In a mop drive, a spindle's lug runs in a helical track inside a turning acetal sleeve. This piece closes the track from above and carries the sleeve's top bearing. Datum: sleeve axis and the sleeve's top face; angles clockwise from the lug's upper stop, seen from above.

- Lug: nylon, reaching to radius 8.2, 5.2 mm high at its middle. Its centre goes from 3 mm below the datum at 0° to 21 below at 270°, evenly.
- Spindle: 10 mm thick, ending 0.3 below the datum when up.
- The sleeve's wall, outside radius about 8.2, stands full height only between 286° and 344°. Elsewhere it ends under the track.
- Bearing: 3 × 7 × 3 mm, from 2.8 to 5.8 above. The lid round it leaves radius 9.6 up to 2.5 above.
- The floor pushes the spindle up with about 2.5 N. 187 rpm, damp.
- 300,000 a year.

A closed helical groove inside a tube can't be drawn from a mould. Splitting it along the track leaves two pieces that are each open: the sleeve has the lower flank and this cap the upper one. Both are acetal, so they weld together, and acetal slides well on the nylon lug.

The cap's skirt is a drafted tube, 16.3 mm outside at the top and 10.9 inside at its foot, which clears the spindle by 0.2 to 0.45 mm. Its lower edge follows the lug's path 2.75 mm above the centre. That leaves 0.15 mm over the lug's half height of 2.6, and the edge takes the floor's push.

The skirt covers 282° of the turn. It ends 12° past the lug's lower stop, so the lug is still covered there, and 4° short of the sleeve's standing wall, so the two go together freely.

A roof 1.8 mm thick ties the skirt to the journal. The journal is 3.02 mm, a light press in the bearing, above a 4.2 mm shoulder that meets only the inner ring.

The model, in build123d:

```python
"""Left sleeve cap, z up. The sleeve's top face, the datum, lies at z = SLEEVE_TOP (73.5), and the lug's upper stop on +x."""

from functools import cache
from build123d import *

DRAFT = 0.6
MOP_LIFT = 15
TRACK_TURN = 270
TRACK_HALF = 2.75
LUG_TOP = 70.5
SLEEVE_TOP = 73.5
SPINDLE_D = 10
MOP_PRESS = 3
MOP_STROKE = MOP_LIFT + MOP_PRESS
TRACK_PITCH = MOP_STROKE * 360 / TRACK_TURN


def disc(d, at=(0, 0)):
    return Face(Wire.make_circle(d / 2, Plane((*at[:2], 0))))


def prism(outlines, z0, z1, draft=DRAFT, on=Plane.XY):
    """Solids that have the outlines at z0 and narrow by the draft toward z1; walls up to 3 deep stay straight."""
    solids = []
    for face in outlines if isinstance(outlines, list) else outlines.faces():
        solid = Solid.extrude(face.moved(Pos(0, 0, z0)), (0, 0, z1 - z0))
        if draft and (abs(z1 - z0) > 3 or draft != DRAFT):
            solid = solid.draft([f for f in solid.faces() if abs(f.normal_at().Z) < 0.5], Plane((0, 0, z0), z_dir=(0, 0, z1 - z0)), draft)
        solids.append(solid.moved(on.location))
    return solids[0] if len(solids) == 1 else Compound(solids)


def boss(outlines, z0, z1, draft=DRAFT, on=Plane.XY):
    add(prism(outlines, z0, z1, draft, on))


def above_track(lift, before, beyond):
    """All that lies above the lug's helical path, raised by lift, from so many degrees before its low end to beyond its high end."""
    start = LUG_TOP + lift - (TRACK_TURN + before) * TRACK_PITCH / 360
    rails = [Edge.make_helix(TRACK_PITCH, (TRACK_TURN + before + beyond) * TRACK_PITCH / 360, r, (0, 0, start)).rotate(Axis.Z, -TRACK_TURN - before) for r in (4, 10)]
    return Solid.extrude(Face.make_surface_from_curves(*rails), (0, 0, 25))


@cache
def make_left_sleeve_cap():
    with BuildPart() as p:
        add((prism(disc(16.3), SLEEVE_TOP, 52) - prism(disc(SPINDLE_D + 0.9), 52, SLEEVE_TOP)) & above_track(TRACK_HALF, 12, 0))
        boss(disc(16.3), SLEEVE_TOP, SLEEVE_TOP + 1.8)
        boss(disc(4.2), SLEEVE_TOP + 1.8, 76.3)
        boss(disc(3.02), 76.3, 79.3)
    return p.part


result = make_left_sleeve_cap()
```
